A ceiling-hung painting arm has to be bolted to a spray booth's frame, which offers four M12 holes on a 194 mm square. The arm's foot is 190 mm across. On a 170 mm circle it has four M8 screws, at 45° to the square's sides, and two 8 mm dowels on one centre line. The screws stand 13.4 mm out of the foot and must not reach the frame. Arm and load weigh about 40 kg and can tilt the joint with 510 N m, when the shoulder's brake catches them in motion. Room on the frame is 260 mm square, in a damp booth with overspray. 3,000 a year.

Two hole patterns have to meet in one flat piece, so I cut it from S235 plate by laser, then drill, tap and ream the holes for the foot. Steel holds the M8 threads well and costs little. Powder coat protects it.

Thread length sets the thickness. At 15 mm the screws get their full 13.4 mm and stay 1.6 mm short of the frame. Strength is no issue: along a diagonal, 510 N m pulls one frame bolt with 510 / 0.274 = 1,860 N, and with its share of the weight that bends the corner at about 19 MPa.

A 230 mm square leaves 18 mm from the centre of each 13 mm hole to the edge. The frame bolts lie 42 mm outside the foot's rim, so a socket reaches them with the arm in place. The dowel holes are reamed 0.03 under size and hold the pins while the foot is lifted on.

The model, in FreeCAD:

```python
"""Mounting plate."""

import math

import FreeCAD as App
import Part
from FreeCAD import Vector

DOWEL_PRESS = 0.03  # reamed under size
FOOT_CIRCLE = 170
FOOT_DOWEL = 8
PLATE, PLATE_THICK, PLATE_HOLES, PLATE_HOLE = 230, 15, 194, 13


def polar(r, degrees):
    return r * math.cos(math.radians(degrees)), r * math.sin(math.radians(degrees))


def circle_of(r, count, start=None):
    """Points on a bolt circle; they straddle the x axis unless a start is given."""
    return [polar(r, (180 / count if start is None else start) + k * 360 / count) for k in range(count)]


def disc(d, start, end, spots=((0, 0),)):
    return [Part.makeCylinder(d / 2, end - start, Vector(x, y, start)) for x, y in spots]


def make_mounting_plate():
    plate = Part.makeBox(PLATE, PLATE, PLATE_THICK, Vector(-PLATE / 2, -PLATE / 2, -PLATE_THICK))
    corners = [e for e in plate.Edges if abs(e.BoundBox.ZLength - PLATE_THICK) < 0.01]
    plate = plate.makeFillet(10, corners)

    h = PLATE_HOLES / 2
    holes = disc(PLATE_HOLE, -PLATE_THICK, 0, [(x, y) for x in (-h, h) for y in (-h, h)])
    holes += disc(8, -PLATE_THICK, 0, circle_of(FOOT_CIRCLE / 2, 4))
    holes += disc(FOOT_DOWEL - DOWEL_PRESS, -PLATE_THICK, 0, circle_of(FOOT_CIRCLE / 2, 2))
    return plate.cut(holes)


result = make_mounting_plate()
Part.show(result)
```
